Leads leave a swivelling unit through a round hole in a metal plate, and they need a soft edge there. The plate is 5 mm thick with a 74 mm hole, and there is free space 47 mm from the centre on its top and 55 mm underneath.

Two groups of leads come through. One is a bundle 20 mm across, centred about 14 mm from the hole's axis; the other is a single 6 mm lead 18 mm off the axis on another side. They twist up to 138° each way above the plate and must not chafe or be squeezed. The part should go in by hand, without tools, and stay put when the leads are tugged. It may rise 13 mm above the plate's top face. Expect dust and a trace of grease. Quantity: 600 a year.

Hand fitting, a soft edge and a trace of grease point to moulded nitrile rubber in one piece.

The bundle's far side lies 14 + 10 = 24 mm from the axis, so a 56 mm bore leaves it 4 mm. The single lead reaches 21 mm. Nothing is squeezed as the leads twist.

A groove 5 mm wide and 74 mm in diameter takes the plate's edge. Above and below it a lip of 86 mm overlaps the plate by 6 mm all round, enough to hold against a tug while still folding through the hole by hand. Each lip is 5 mm thick, so the bush is 15 mm high and stands 5 above the plate.

The lips' outer edges are rounded to 3.5 mm, and the bore's ends to 0.8. The two halves are alike, so it can't be fitted upside down.

CAD program (build123d, mm):

```python
"""Cable bush, about the hole's axis. z = 0 is the middle of the plate's thickness, so the plate's top face lies at z = 2.5."""

from build123d import *

STAR_T = 5
STAR_BORE = 74
BUSH_D, BUSH_BORE, BUSH_LIP, BUSH_EDGE = 86, 56, 5, 3.5


def rounded_outline(corners, plane=Plane.XY):
    """A face through (x, y[, corner radius]) points."""
    with BuildSketch(plane) as outline:
        Polygon(*[c[:2] for c in corners], align=None)
        for x, y, radius in (c for c in corners if len(c) > 2):
            fillet(outline.vertices().sort_by_distance((x, y))[0], radius)
    return outline.sketch


half = STAR_T / 2 + BUSH_LIP
side = [(STAR_BORE / 2, STAR_T / 2), (BUSH_D / 2, STAR_T / 2, 1), (BUSH_D / 2, half, BUSH_EDGE), (BUSH_BORE / 2, half, 0.8)]
with BuildPart() as bush:
    revolve(rounded_outline([(r, -z, *edge) for r, z, *edge in reversed(side)] + side, Plane.XZ), Axis.Z)

result = bush.part
```
